- The job: the fixed sealing face of a 100 mm globe valve, in a cast steel body.
- Datum: the body's ledge that the ring stands on, square to the valve's axis.
- Body: counterbore 100 mm across and 7 mm deep, opening on a flat land 110 mm across. The passage below the ledge is 90 mm and must not be narrowed.
- Disc: hardened stainless cone, 30 degrees to the axis, 90 mm across at 8 mm above the datum when shut. It stops turning when it touches.
- Load: 6 kN net when shut against pressure; 28.8 kN if the line is then drained, and up to 52 kN if only the inlet is.
- No leak may pass behind the ring at 3.4 MPa.
- Water, oil, gas and steam to 425 °C.
- 1,500 a year.

The path behind the ring has to be closed for good, so the ring is seal-welded, and that settles the material: solid 304, which welds readily to cast steel. It is softer than the disc, so wear falls on the ring.

It is turned from tube, 99.95 mm outside for a slip fit, 90 mm bore and 10 mm high. It therefore stands 3 mm above the land and gives a 3 mm fillet its upright leg. The ledge, not the weld, takes the thrust: 52 kN on about 1,330 mm² is 39 MPa. A small chamfer clears the counterbore's corner.

The sealing cone is only 2 mm high. At 6 kN this narrow face is pressed at about 18 MPa; a wider one would be pressed less. It is cut and lapped after welding, when the heat can no longer distort it.

The model, in CadQuery:

```python
"""Seat ring."""

import math
import cadquery as cq

EDGE = 1
SEAT_FIT_D = 100
SEAT_D, SEAT_RING_H, SEAT_H, SEAT_ANGLE, SEAT_PLAY = 90, 10, 2, 30, 0.05  # a narrow seat, cut and lapped once the ring is welded in
SEAT_TAN = math.tan(math.radians(SEAT_ANGLE))


def turned(points):
    """A solid about z from its half section, (radius, height)."""
    return cq.Workplane("XZ").polyline(points).close().revolve(360, (0, 0, 0), (0, 1, 0))


bore, fit = SEAT_D / 2, (SEAT_FIT_D - SEAT_PLAY) / 2
ring = turned([(bore, 0), (fit - EDGE / 2, 0), (fit, EDGE / 2), (fit, SEAT_RING_H), (bore + SEAT_H * SEAT_TAN, SEAT_RING_H), (bore, SEAT_RING_H - SEAT_H)])

result = ring
```
